A quadcopter's flight board carries a gyro, and the rotors shake the frame at about 350 Hz in a hover. Isolate the board at each of its four corners; with four in every craft that makes 80,000 pieces a year.

The board is 0.8 mm thick, with a 2.6 mm hole at each corner. Below it, the frame offers a flat post, 3.9 mm across, whose top is 1.2 mm under the board. From above comes an M1.4 screw with a 3 mm flange, which stops 1.2 mm over the board. Board and screw must not touch. The piece should stay in the board while that is handled before assembly. In a 150 g crash the 3 g board loads each corner with 1.1 N. Temperature: 5 to 35 °C.

I choose a silicone grommet, because silicone stays soft over the whole temperature range. It has a flange on each side of the board, so it works in both directions.

Each flange is 1.4 mm high when free and has 1.2 mm of room. The screw therefore squeezes it by 0.2 mm, about 14%, enough to keep the board from rattling but not enough to make the rubber stiff. The whole piece is 3.6 mm high.

The shape alone does not isolate the board. In a common silicone of 30 Shore A, with a modulus of 1.1 MPa, the 7.3 mm² of each flange that bears on the board make 2 × 7.3 × 1.1 / 1.2 = 13 N/mm per corner. The 3 g board would then resonate at about 670 Hz and take up the rotors' 350 Hz about 1.4 times over. I therefore choose a much softer silicone, of 0.1 MPa, about 30 on the Shore 00 scale. That gives 1.2 N/mm per corner and about 200 Hz, which halves the shake. So soft a rubber gives way in a crash. Sideways, the 1.1 N bears on 1.4 × 0.8 = 1.1 mm² of the neck, with up to 1 MPa, ten times the modulus. Upwards, the screw's 3 mm flange overlaps the edge of the 2.6 mm hole by only 0.2 mm all round, or 1.8 mm², which makes up to 0.6 MPa. Either way the board could reach the screw, so crashes in both directions must be tried on first pieces before the series is made.

The neck is 2.66 mm across in the 2.6 mm hole, so it sits without play. The flanges are 4 mm across and overlap the hole's edge by 0.7 mm all round, which keeps the damper in place during handling. Both ends taper to 3.2 mm so that they can be pushed through the hole. A 1.5 mm bore passes the screw and leaves 0.58 mm of rubber between it and the board.

It is injected as liquid silicone into a mould whose parting plane contains the axis, which frees the groove, round a core pin for the bore.

The model, in CadQuery:

```python
"""Damper, in a soft silicone of 0.1 MPa, about 30 Shore 00: a common 30 Shore A would amplify the rotors' shake."""

import cadquery as cq

BOARD = (30.1, 2.3, 0.8)  # side, corner radius, thickness
DAMPER_SEAT_D = 2.6
DAMPER = (4, 3.6, 1.5)  # diameter, free height, bore
DAMPER_FLANGE = (DAMPER[1] - BOARD[2]) / 2


def damper_body():
    r, high, low = DAMPER[0] / 2, DAMPER[1], DAMPER_FLANGE
    neck = DAMPER_SEAT_D / 2 + 0.03
    return (
        cq.Workplane("XZ")
        .polyline([(0, 0), (r - 0.4, 0), (r, 0.6), (r, low), (neck, low), (neck, low + BOARD[2]), (r, low + BOARD[2]), (r, high - 0.6), (r - 0.4, high), (0, high)])
        .close()
        .revolve(360, (0, 0), (0, 1))
    )


damper = damper_body().faces(">Z").workplane(origin=(0, 0, 0)).hole(DAMPER[2])

result = damper
```
